This arm joins a mower's front wheel to its upright swivel stem. One shape must serve left and right.

Datum: stem axis at x = y = 0; z from the ground, in mm.
- Stem: 8 mm shank entering from above down to z = 92, then a 0.6 cone and an M6 end 12 long.
- A bush flange, 15 across, rests on the arm at z = 98. Nothing may rise above that.
- Wheel: axle along y at x = 27, z = 41; radius 41; width from y = -28 to 14.
- The wheel bearing's inner ring, 12.5 across, seats at y = 7. The axle's M6 end enters there and reaches y = 18.6.
- The arm swivels fully round. Above z = 82, stay within 40 of the stem.
- Load: a kerb pushes the axle back with 150 N, centred at y = -5.
- Wet grass; 24,000 a year.

Holding the wheel from one side makes the arm open to the other, and since it swivels fully, the same casting serves both casters. At 24,000 a year a die pays, and A380 casts well in thin walls. Its 3 to 4 % of copper lets wet grass corrode it, so the casting is painted.

A boss of 19 mm across takes the stem; a bridge leads over to a leg at y = 18 to 23, 4 mm beside the tyre. The kerb's push acts 25.5 mm from the leg's middle and twists it with 3.8 N m. On about 15 x 5 mm that is 38 MPa of shear, plus bending; A380 yields near 160.

The stem's shank sits 6 mm deep, so the greatest bending falls on 8 mm of steel and not on the M6 thread. Both tapped holes begin with a 6.2 mm relief. A second boss reaches in to the bearing at y = 7. A pocket cores the thick corner where leg and bridge meet, and faces along y are drafted, all but the boss's top: that is cast proud and machined flat at z = 98 for the bush.

The inner corners where the leg meets the bridge's underside and the axle's boss have fillets of 1.5 mm. Left sharp, the casting could tear there as it cools, and crack under the kerb's push. The fillet round the boss takes 1.4 mm of the leg's face. With the leg's lower rear corner at x = 44, only 0.6 mm would lie behind the boss, so that corner stands at x = 46, which leaves 1.7 mm.

The model, in build123d:

```python
"""Caster arm."""

import math
from build123d import *

DRAFT = math.tan(math.radians(1))


def oblong(x0, x1, y0, y1, r):
    return [(x0, y0, r), (x1, y0, r), (x1, y1, r), (x0, y1, r)]


TRAIL = 27
STEM_D = 8
STEM_SUNK = 6
STEM_CONE = 0.6
RELIEF_D = 6.2
RELIEF_L = 2.5
ARM_TOP, ARM_BOTTOM, ARM_R, ARM_Y, ARM_T = 98, 80, 9.5, 18, 5
CASTER_R = 41
BEARING_IN = -7
FILLET_R = 1.5  # in the leg's inner corners, against tearing and cracks


def turns(corners, inset):
    """For each corner (x, y, radius) of a counter-clockwise outline moved in by inset: place, radius, the ways in and out, the angle between them."""
    spots = [Vector(x, y) for x, y, _ in corners]
    ways = [(b - a).normalized() for a, b in zip(spots, spots[1:] + spots[:1])]
    for spot, (_, _, r), a, b in zip(spots, corners, ways[-1:] + ways, ways):
        turn = math.atan2(a.cross(b).Z, a.dot(b))
        yield spot + Vector(-a.Y - b.Y, a.X + b.X) * (inset / (1 + a.dot(b))), max(r - inset * math.copysign(1, turn), 0.6) if r else 0, a, b, turn


def outline(corners, inset=0.0, z=0.0):
    """A closed wire through corners (x, y, radius), counter-clockwise, moved in by inset."""
    bends = []
    for spot, r, a, b, turn in turns(corners, inset):
        spot += Vector(0, 0, z)
        run = r * math.tan(abs(turn) / 2)
        bends.append((spot - a * run, spot + (b - a).normalized() * (r / math.cos(turn / 2) - r), spot + b * run) if r else (spot,))
    edges = []
    for bend, following in zip(bends, bends[1:] + bends[:1]):
        edges += [Edge.make_three_point_arc(*bend)] if len(bend) > 1 else []
        edges.append(Edge.make_line(bend[-1], following[0]))
    return Wire(edges)


def prism(corners, *levels, smooth=False, on=Plane.XY):
    """The outline lofted through levels (height, inset): a drafted or crowned body."""
    return Solid.make_loft([on * outline(corners, inset, z) for z, inset in levels], ruled=not smooth)


def section(*points):
    """A half section through (radius, height[, corner radius]), for revolving about z."""
    return Plane.XZ * Face(outline([(*p, 0)[:3] for p in points]))


def spun(*points):
    return Solid.revolve(section(*points), 360, Axis.Z)


def taper(r, z0, z1, slope=DRAFT):
    """A round post of radius r at z1 that widens toward z0."""
    return spun((0, z0), (r + abs(z1 - z0) * slope, z0), (r, z1), (0, z1))


def rod(r, z0, z1):
    return taper(r, z0, z1, 0)


ACROSS = Plane.XZ  # sketch in x and z, height toward -y


def arm_underside(lean, reach=60):
    """What lies under the arm's boss and bridge, up to the leg; it leans by the die's draft, and its rounded edge leaves the fillet at the leg."""
    top = ARM_BOTTOM + 0.6
    under = [(-reach, 0, 0), (ARM_Y, 0, 0), (ARM_Y, top - ARM_Y * lean, FILLET_R), (-reach, top + reach * lean, 0)]
    return prism(under, (-reach, 0), (reach, 0), on=Plane.YZ)


def relief(mouth):
    """The drilled mouth of a tapped hole, which takes the plain neck of stem or axle."""
    r = RELIEF_D / 2
    return spun((0, mouth + 1), (0, mouth - RELIEF_L - 0.6 * r), (r, mouth - RELIEF_L), (r, mouth + 1))


lean = math.tan(math.radians(2))
leg = [(-8.6, ARM_TOP - 2, 2), (-8.6, ARM_BOTTOM - 3, 6), (TRAIL - 5, CASTER_R - 10, 8), (TRAIL + 19, CASTER_R - 10, 7), (8.6, ARM_BOTTOM - 1, 0), (8.6, ARM_TOP - 2, 2)]
with BuildPart() as arm:
    add(rod(ARM_R, ARM_BOTTOM - 3, ARM_TOP))
    add(prism(oblong(-ARM_R + 0.1, ARM_R - 0.1, ARM_BOTTOM - 4, ARM_TOP - 1, 2), (0, 0), (-ARM_Y - 1, (ARM_Y + 1) * lean), on=ACROSS))
    add(prism(leg, (1 - ARM_Y, -0.04), (-ARM_Y - ARM_T, 0.2), on=ACROSS))  # 1 mm too thick inside, which the next cut takes off
    add(arm_underside(lean), mode=Mode.SUBTRACT)
    add(prism(oblong(-5, 5, ARM_BOTTOM + 4, ARM_TOP - 5, 2.5), (-ARM_Y - ARM_T - 1, 0), (-7, 1.1), on=ACROSS), mode=Mode.SUBTRACT)
    seat = ARM_TOP - STEM_SUNK  # the stem's shank stands in the arm and takes the bending off its thread
    add(spun((0, ARM_BOTTOM - 3), (3, ARM_BOTTOM - 3), (3, seat - STEM_CONE), (STEM_D / 2, seat), (STEM_D / 2, ARM_TOP + 1), (0, ARM_TOP + 1)), mode=Mode.SUBTRACT)
    add(relief(seat), mode=Mode.SUBTRACT)
    with Locations(Location((TRAIL, 0, CASTER_R), (90, 0, 0))):
        add(taper(6, -ARM_Y - 1, BEARING_IN, 3 * lean))
        fillet(arm.edges().sort_by_distance((TRAIL, ARM_Y, CASTER_R + 7))[0], FILLET_R)  # the boss's foot on the leg
        add([rod(3, -ARM_Y - ARM_T - 1, BEARING_IN + 1), relief(BEARING_IN)], mode=Mode.SUBTRACT)

result = arm.part
```
